Two framed backs of a child's bookshelf meet at 90 degrees, and this post, 1,480 mm tall and 20 mm thick, is the corner end of one of them. Measured from the floor, five rails join its inner edge at 30, 380, 730, 1,080 and 1,430 mm, each with a glued tenon 6.8 mm thick, 36 mm wide and 22 mm long, its edges rounded to 3 mm; between them, panel tongues 6.5 mm thick reach 8 mm in and need 4 mm more to swell. The other back's corner post butts on the room face, 40 to 60 mm from the inner edge; it is 40 mm wide, has 23 mm mortises at the same five heights, and must be drawn tight with a screwdriver and come off again, with nothing standing proud toward the wall. The post carries at most 750 N down to the floor, in a heated room. We need 1,500 a year.

The post must hold five rails, let four panels move and clamp its neighbour. I make it of beech, sawn to 60 mm so that it just covers the other post's edge, and routed on its inner edge.

One 7 mm cutter width serves both joints. The groove is 12 mm deep, which gives the tongues their 8 mm plus 4 mm. The mortises are 23 mm deep and 36.5 mm long with round ends, leaving 1 mm for glue beyond the tenon. The weakest section, through a corner screw's hole and the groove, is still 1,200 − 95 − 84 = 1,021 mm², so 750 N gives 0.7 MPa.

Four countersunk holes for 4 mm screws lie 50 mm from the inner edge, on the middle of the neighbour's edge. They sit at 205, 555, 905 and 1,255 mm, midway between rails, because at rail height only 17 mm of wood is left in front of the neighbour's mortises. The countersinks take the heads 0.5 mm below the surface. The top end is rounded to 3 mm on both faces.

The model, in CadQuery:

```python
"""Wide corner stile."""

import cadquery as cq

HEIGHT = 1480
T = 20  # both corner posts
TIERS = 4
PITCH = 350
EDGE_R = 3
LEVELS = [T + T / 2 + k * PITCH for k in range(TIERS + 1)]  # middles of the rails' tenons
TIER_MIDS = [z + PITCH / 2 for z in LEVELS[:-1]]
STILE_W = 60
RAIL_W = 60
GROOVE_W, GROOVE_DEPTH = 7, 12
GROOVE_TOP = LEVELS[-1] + RAIL_W / 2  # the groove's round end is centred here
TENON_L = 22
TENON_W = RAIL_W - 2 * GROOVE_DEPTH
MORTISE_L, MORTISE_DEPTH = TENON_W + 0.5, TENON_L + 1  # its round ends hold the rounded tenon's height within 0.05
SCREW_HOLE = 4.5
SCREW_HEAD = 8
HEAD_SUNK = 0.5  # keeps the heads off the wall
SINK_D = SCREW_HEAD + 2 * HEAD_SUNK
UPPER = cq.Workplane("XY", origin=(0, 0, T / 2))


def screw_holes(part, plane, spots):
    """Countersunk clearance holes in the part being built."""
    return part.copyWorkplane(plane).pushPoints(spots).cskHole(SCREW_HOLE, SINK_D, 90)


def stile(width):
    """x is the height above the floor; the grooved edge lies at y = 0."""
    # panel groove, open at the foot
    groove = (
        cq.Workplane("XZ")
        .slot2D(2 * GROOVE_TOP + GROOVE_W, GROOVE_W)
        .extrude(-GROOVE_DEPTH)
    )
    mortises = (
        cq.Workplane("XZ")
        .pushPoints([(z, 0) for z in LEVELS])
        .slot2D(MORTISE_L, GROOVE_W)
        .extrude(-MORTISE_DEPTH)
    )
    return (
        cq.Workplane("XY")
        .box(HEIGHT, width, T, centered=(False, False, True))
        .faces(">X")
        .edges("|Y")
        .fillet(EDGE_R)
        .cut(groove)
        .cut(mortises)
    )


result = screw_holes(stile(STILE_W), UPPER, [(z, STILE_W - T / 2) for z in TIER_MIDS])
```
